- The rear shelf of a small two-wheeled robot: wheel motors hang below it, the driver board stands on it. It carries about 2.4 N from the wheels.
- Datum: x from the middle, y rearward from the bin's front edge, z from the ground.
- Bin walls: 122 mm apart inside, 128 outside, with notches 3.2 mm high from z 33, open to the rear from y 113.6 to 120.
- Bin's back panel: 3 mm thick, leaning back 7°, its rear face at y 113.6 at z 36. It has slots 12.2 mm wide at x ±49.
- Each motor mount: M2.5 screws at x ±56, y 122 and 144; two uprights 3 mm thick at x ±53 and ±59, with tabs 10 mm wide at y 133.
- Board: 120 x 36 mm, centred at y 135, on four M2.5 screws 72 x 25 mm apart, with spacers that hold it 4 mm above the shelf.
- Each motor's two leads come up near x ±21, with a 5.7 x 4.8 mm plug.
- Tyre tops: z 32.
- 300 a year, indoors.

The shelf slides into the walls' notches from behind, so it is a flat plate of 3 mm plywood, cut by laser with all its holes in one pass. Its underside at z 33 leaves 1 mm over the tyres.

It measures 138 x 38.4 mm. The sides stand 5 mm outside the walls, and the rear edge at y 152 supports all four board screws; the board overhangs it by 1 mm. The rear corners have a 2 mm radius.

Two front tabs, 12 mm wide, are 3.5 mm long rather than 3, because they cross a leaning panel.

The uprights' slots are 3.2 x 10.2 mm. Each pair of uprights stands on both sides of its motor's screws and takes their pull close by. All screw holes are 2.9 mm, to forgive small errors in hand assembly. Two slots of 7 x 14 mm let each motor's leads through with the plug already fitted. They lie under the board, where only 4 mm is left, so the plugs go through before the board is screwed on.

The part in build123d (millimetres):

```python
"""Deck. x and y are the robot's; z = 0 is the underside, which lies 33 above the ground."""

import math
from build123d import *

PLY = 3
PLAY = 0.2  # of a tab in its slot
LEAD_IN = 0.5  # chamfer at a tab's tip
M25_CLEAR = 2.9
WALL_H = 82
RIDE = 2  # walls above the floor
WALL_TOP = RIDE + WALL_H
LEAN = 7
PANEL_Y = 119.5  # the panel's rear face, at the height of the walls' top
COS, SIN, TAN = (f(math.radians(LEAN)) for f in (math.cos, math.sin, math.tan))
DECK_Z, DECK_W, DECK_REAR, DECK_R = 33, 138, 152, 2
DECK_TOP = DECK_Z + PLY
DECK_FRONT = PANEL_Y - (WALL_TOP - DECK_TOP) * TAN
DECK_TAB, DECK_TAB_X = 12, 49
WIRE_SLOT_X, WIRE_SLOT_Y, WIRE_SLOT = 21, 141, (7, 14)
WHEEL_Y = 133
WHEEL_X = 73.5
BOSS_L = 12
WHEEL_MOTOR_X = WHEEL_X - BOSS_L - 1
CLAMP_HOLES = 22
CLAMP_HOLE_BACK = 4.5
CLAMP_X = WHEEL_MOTOR_X - CLAMP_HOLE_BACK
SPACER_TAB = 10
SPACER_PITCH = 2 * PLY
BOARD_Y = 135
BOARD_HOLES = (72, 25)


def tab(width, length=PLY):
    """A tab that points along +x from the origin, with a lead-in at its tip."""
    half = width / 2
    with BuildSketch() as outline:
        Polygon((0, -half), (length - LEAD_IN, -half), (length, LEAD_IN - half), (length, half - LEAD_IN), (length - LEAD_IN, half), (0, half), align=None)
    return outline.sketch


with BuildPart() as deck:
    with BuildSketch() as outline:
        with Locations((0, DECK_FRONT)):
            Rectangle(DECK_W, DECK_REAR - DECK_FRONT, align=(Align.CENTER, Align.MIN))
        fillet(outline.vertices().group_by(Axis.Y)[-1], DECK_R)
        with Locations(*[Location((side * DECK_TAB_X, DECK_FRONT), -90) for side in (-1, 1)]):
            add(tab(DECK_TAB, PLY + LEAD_IN))
        with Locations((-CLAMP_X, WHEEL_Y), (CLAMP_X, WHEEL_Y)):
            with GridLocations(0, CLAMP_HOLES, 1, 2):
                Circle(M25_CLEAR / 2, mode=Mode.SUBTRACT)
            with GridLocations(SPACER_PITCH, 0, 2, 1):
                Rectangle(PLY + PLAY, SPACER_TAB + PLAY, mode=Mode.SUBTRACT)
        with Locations((0, BOARD_Y)):
            with GridLocations(*BOARD_HOLES, 2, 2):
                Circle(M25_CLEAR / 2, mode=Mode.SUBTRACT)
        with Locations((-WIRE_SLOT_X, WIRE_SLOT_Y), (WIRE_SLOT_X, WIRE_SLOT_Y)):
            RectangleRounded(*WIRE_SLOT, 2, mode=Mode.SUBTRACT)
    extrude(amount=PLY)

result = deck.part
```
